- A fixed pivot for a chain roller inside a closed drive case; four per machine, 24 a year.
- It stands on the inner face of a 15 mm aluminium plate, over a tapped M12 hole. That face is the datum.
- The case's cover lies 60 mm from it.
- The roller is 54.5 mm long and 44 mm across, on two plain bushes of 30 mm bore, and needs 0.5 mm of side play.
- The post must move to other tapped holes as the chain wears, using hand tools from the cover's side.
- Side load, 32.5 mm from the plate: 1.9 kN with a new chain; 6.4 kN when reversing at peak torque on the last hole.

Only 60 mm lies between plate and cover, so the screw's head has to sit inside the post. The post stands 58 mm above the plate, and is 60 mm long with the spigot under its foot. A 20 mm counterbore, 17 mm deep, takes an M12 cap screw's head, and 13.5 mm clears its shank.

The bearing surface is 29.96 mm across and 55 mm long. A head 38 mm across and 3 mm thick keeps the roller on. All of it is turned: parted off the bar, then counterbored from the head. 303 machines freely and gives the bushes a surface that does not rust.

Friction under the foot holds it sideways: about 40 kN of preload × 0.15 = 6 kN. That covers 1.9 kN three times over but falls just short of 6.4 kN. The lever asks for more still: 6.4 kN × 32.5 mm = 208 N·m, while a plain foot, a ring of 14.5 to 29 mm inside its chamfers, would start to lift at one edge at 40 kN × 4.5 mm = 181 N·m, which is 5.6 kN at the chain.

So the foot has a spigot 20 mm across and 2 mm long, which sits in a recess round the tapped hole. The spigot takes the 0.4 kN that friction leaves, and the foot, a ring of 21 to 29 mm, lifts only at 40 kN × 5.5 mm = 220 N·m, or 6.8 kN. That stands peak reverse torque on the last hole.

The plate's designer is asked for the recess at every tapped hole: 20 mm H8, 2.5 mm deep, its edge chamfered 0.5 mm. It leaves the M12 × 55 screw 11.5 mm of thread in the plate: 40 kN over some 300 mm² is 133 MPa, and 6061-T6 shears at about 205 MPa.

The model, in CadQuery:

```python
"""Roller post."""

import cadquery as cq

ROLLER_D = 44
ROLLER_BUSH = (30, 34, 20)
ROLLER_POST_L = 55
ROLLER_GRIP = 41
WASHER_T = 3
SPIGOT_D, SPIGOT_L = 20, 2  # it sits in a recess of the plate, 2.5 deep, and keeps the foot from sliding
CLEARANCE = {3: 3.2, 4: 4.5, 5: 6, 6: 7, 8: 9, 10: 11, 12: 13.5, 14: 16, 16: 16.5}

FIT = 0.04
SMALL_EDGE = 0.5

spigot_r = (SPIGOT_D - FIT) / 2
post_r = (ROLLER_BUSH[0] - FIT) / 2
flange_r = (ROLLER_D - 6) / 2
bore_r = CLEARANCE[12] / 2
head_r = 20 / 2
top = ROLLER_POST_L + WASHER_T

# Half the section (r, z), with its sharp corners chamfered
outside = [
    (spigot_r - SMALL_EDGE, -SPIGOT_L),
    (spigot_r, -SPIGOT_L + SMALL_EDGE),
    (spigot_r, 0),
    (post_r - SMALL_EDGE, 0),
    (post_r, SMALL_EDGE),
    (post_r, ROLLER_POST_L),
    (flange_r - SMALL_EDGE, ROLLER_POST_L),
    (flange_r, ROLLER_POST_L + SMALL_EDGE),
    (flange_r, top - SMALL_EDGE),
    (flange_r - SMALL_EDGE, top),
]
inside = [
    (bore_r + SMALL_EDGE, -SPIGOT_L),
    (bore_r, -SPIGOT_L + SMALL_EDGE),
    (bore_r, ROLLER_GRIP - SMALL_EDGE),
    (bore_r + SMALL_EDGE, ROLLER_GRIP),
    (head_r, ROLLER_GRIP),
    (head_r, top - SMALL_EDGE),
    (head_r + SMALL_EDGE, top),
]

result = (
    cq.Workplane("XZ")
    .polyline(outside + inside[::-1])
    .close()
    .revolve(360, (0, 0), (0, 1))
)
```
